Where a 2 mm cord leaves a small USB charger case, something has to stop it from kinking and from pulling on its solder joints, because people unplug the charger by the cord. From the outer face of the case's end wall: the wall is 1 mm thick with a 4 mm round hole, split across the middle by the case's joint; inside, the wall curves inward above and below the hole, and the circuit board starts 4.3 mm from the outer face. Indoors, 200,000 a year.

A pull on the cord has to end in the case wall, so this piece has a flange behind the hole. The flange is 7 x 4.2 mm and 1.2 mm thick, too wide to pass, and its flat sides keep the piece from turning. It starts about 0.45 mm behind the wall, to clear the curve above and below the hole, and ends short of the board.

Because the hole is split, the relief drops into one half of the case and the other half traps it. It needs no fastener.

Outside, a 6.3 mm sleeve tapers from 5.6 to 4.2 mm over three round ribs, so the bend is spread along the cord. The sleeve starts 4.6 mm wide, more than the hole, which stops the piece from being pushed in.

It is soft PVC, injection moulded onto the cord with no clearance in its 2 mm bore. Its hold on the cord should be pull tested.

The part in build123d (millimetres):

```python
"""Strain relief. +z runs outward along the cord, and z = 0 lies 0.05 mm outside the end wall's outer face; the flange sits behind the wall."""

from build123d import *

WALL = 1.0
CORD_D, RELIEF_NECK_D, RELIEF_LENGTH = 2, 4, 6.3
DOWN = (Align.CENTER, Align.CENTER, Align.MAX)


def ribbed_tail(start, length, first_d, last_d):
    """A cord's bend relief along +z: three round ribs on a tapering sleeve."""
    with BuildPart() as part:
        with BuildSketch(Plane.XZ):
            Polygon((0, start), (first_d / 2 - 0.5, start), (last_d / 2 - 0.4, start + length), (0, start + length), align=None)
            for k in range(3):
                radius = (first_d + (last_d - first_d) * k / 2) / 2
                with Locations((radius, start + (k + 0.7) * (length - 0.3) / 3)):
                    RectangleRounded(1.2, 1.1, 0.45, align=(Align.MAX, Align.CENTER))
        revolve(axis=Axis.Z)
    return part.part


with BuildPart() as part:
    add(ribbed_tail(0, RELIEF_LENGTH, 5.6, 4.2))
    Cylinder(RELIEF_NECK_D / 2, WALL + 0.6, align=DOWN)
    with Locations((0, 0, -WALL - 0.5)):
        Box(RELIEF_NECK_D + 3, RELIEF_NECK_D + 0.2, 1.2, align=DOWN)
    Cylinder(CORD_D / 2, 20, mode=Mode.SUBTRACT)

result = part.part
```
